A gear motor closes a robot hand by winding in both ends of one 0.6 mm cord, 60 mm each, with most of a turn still wound on when the hand is open. Its 4 mm shaft has a flat 0.5 mm deep and reaches 9.5 mm past the winder's motor-side end; the two cord ends come from pulleys on either side of the shaft, but meet the winder about 60° apart and wind on the same way, 7.5 mm from the shaft's axis, in planes 2.25 and 8.75 mm from that same end, and about 12 mm of length is free. Three fingers of the motor's bracket stand round the winder on a 17.4 mm circle and keep slack cord in; a 3.4 mm hole in one of them, 5.5 mm from the motor-side end, lets a set screw and its key through. Torque is 0.9 N m, with 1.2 N m at the current limit, and both knots must be held; 100 a year.

At a 7.5 mm winding radius, 60 mm of cord is 1.3 turns, and the reserve brings that to about two. Two grooves 2.5 mm wide hold these turns side by side, so the radius doesn't grow as the cord winds in. The drum under the cord is 14.4 mm across and the flanges 17 mm.

It is turned from 7075, with grooves and bore made in one chucking so that they run true. The spool is 11 mm long.

A 3 mm hole runs lengthwise beside the bore and houses both knots. A 1.2 mm hole leads into it from each groove. This keeps the knots out of the winding. About 1.1 mm of metal is left on either side of the long hole.

An M3 set screw goes through the 4 mm land between the grooves and bears on the shaft's flat. Its hold at 1.2 N m has to be tested.

The part in CadQuery (millimetres):

```python
"""Spool. Winds both ends of the tendon, each in its groove; their knots lie in the long hole. A set screw bears on the shaft's flat."""

import cadquery as cq

RUN = 0.02
LEAD_IN = 0.3
TENDON_D = 0.6
SHAFT = (4, 15)
SET_SCREW = (3, 6)
SPOOL_D = 17
SPOOL_R = 7.5
SPOOL_L = 11
SPOOL_GROOVES = (8.75, 2.25)
GROOVE_W = 2.5
KNOT_R = 4.6
KNOT_D = 3
EYE_D = 1.2


def groove(d, z, width):
    """The ring that cuts a groove down to diameter d."""
    return cq.Workplane("XY", origin=(0, 0, z)).circle(d).circle(d / 2).extrude(width)


SPOOL_BORE, SPOOL_DRUM = SHAFT[0] + RUN, 2 * SPOOL_R - TENDON_D

spool = (
    cq.Workplane("XY")
    .circle(SPOOL_D / 2)
    .circle(SPOOL_BORE / 2)
    .extrude(SPOOL_L)
    .faces(">Z")
    .edges(cq.selectors.RadiusNthSelector(0))
    .chamfer(LEAD_IN)
)
for z in SPOOL_GROOVES:
    spool = spool.cut(groove(SPOOL_DRUM, z - GROOVE_W / 2, GROOVE_W))

knot_hole = cq.Workplane("XY").center(-KNOT_R, 0).circle(KNOT_D / 2).extrude(SPOOL_L)
eyes = (
    cq.Workplane("YZ", origin=(-KNOT_R, 0, 0))
    .pushPoints([(0, z) for z in SPOOL_GROOVES])
    .circle(EYE_D / 2)
    .extrude(-(SPOOL_D / 2 - KNOT_R))
)
set_screw_hole = cq.Workplane("YZ").center(0, SPOOL_L / 2).circle(SET_SCREW[0] / 2).extrude(SPOOL_D)

result = spool.cut(knot_hole).cut(eyes).cut(set_screw_hole)
```
